The head of a table-top robot nods on two bearings. On the right a drive hub floats lengthwise, so your pin on the left must also fix the head sideways.

Measure from the inner face of the head's side plate, inwards. The plate is 1.5 mm thick, with a 6.2 mm centre hole and four 3.4 mm holes on a 14 mm circle. M3 screws come through it from outside, 3.5 mm past its inner face.

The bearing is 5 × 13 × 4 mm, and its inner ring runs from 10.5 to 14.5 mm. That ring is 7.6 mm across, and nothing else on the bearing may be touched. Beyond it, 20 mm is free.

When someone leans on the ear with 100 N, the overhang puts about 220 N on this bearing. The swing is 30 degrees, many times an hour. 150 a year.

With 220 N acting at the middle of the bearing, 2 mm from the shoulder, the 5 mm journal sees 440 N mm over 12.3 mm³, or 36 MPa. Steel takes that easily. I choose stainless 303: it turns well, and needs no plating that would spoil the fit.

Everything is coaxial, so it is one turned part. A 6 mm spigot centres it in the side plate. A disc 20 mm across and 3 mm thick carries the four M3 threads. The body behind it is 9 mm thick for stiffness, then steps down to 7 mm for its last 2 mm, so it bears on the inner ring alone.

Past the journal, 8 mm of M5 thread takes a small washer and a locknut, which clamp the ring and fix the head sideways. A relief 3.8 mm across starts 0.3 mm inside the bearing, so the washer seats on the ring and not on a thread run-out.

The part in build123d (millimetres):

```python
"""Tilt pivot. z = 0 bears on the side plate's inner face, and z runs inwards; the disc's four holes match the plate's."""

import math
from build123d import *

HORN_D = 20
HORN_PCD = 14
HORN_PILOT = 6
YOKE_X = 40
CHEEK_X = 51.5
PIVOT_ID = 5
PIVOT_W = 4
PIVOT_FLANGE = 1
PIVOT_DISC_T, PIVOT_BODY_D, PIVOT_SHOULDER_D, PIVOT_SHOULDER_L, PIVOT_THREAD, PIVOT_RELIEF = 3, 9, 7, 2, 9, (3.8, 1.3)
CHEEK_T = 1.5
LEAD_IN = 0.5
PIVOT_L = CHEEK_X - YOKE_X - PIVOT_FLANGE
RELIEF_Z = PIVOT_L + PIVOT_W - 0.3
UP = (Align.CENTER, Align.CENTER, Align.MIN)
DOWN = (Align.CENTER, Align.CENTER, Align.MAX)


def ring_of(radius, count, start=0):
    """Points evenly round a circle."""
    return [(radius * math.cos(a), radius * math.sin(a)) for a in (math.radians(start + 360 * k / count) for k in range(count))]


HORN_HOLES = ring_of(HORN_PCD / 2, 4)

relief_d, relief_w = PIVOT_RELIEF
with BuildPart() as part:
    Cylinder(HORN_PILOT / 2, CHEEK_T, align=DOWN)
    for d, length in ((HORN_D, PIVOT_DISC_T), (PIVOT_BODY_D, PIVOT_L - PIVOT_SHOULDER_L), (PIVOT_SHOULDER_D, PIVOT_L), (PIVOT_ID, PIVOT_L + PIVOT_W + PIVOT_THREAD)):
        Cylinder(d / 2, length, align=UP)
    rims = part.edges().filter_by(GeomType.CIRCLE).group_by(Axis.Z)
    chamfer([*rims[0], *rims[-1]], LEAD_IN)
    with BuildSketch(Plane.XY.offset(RELIEF_Z)):
        Circle(PIVOT_ID)
        Circle(relief_d / 2, mode=Mode.SUBTRACT)
    extrude(amount=relief_w, mode=Mode.SUBTRACT)
    with Locations(*HORN_HOLES):
        Hole(1.5)

result = part.part
```
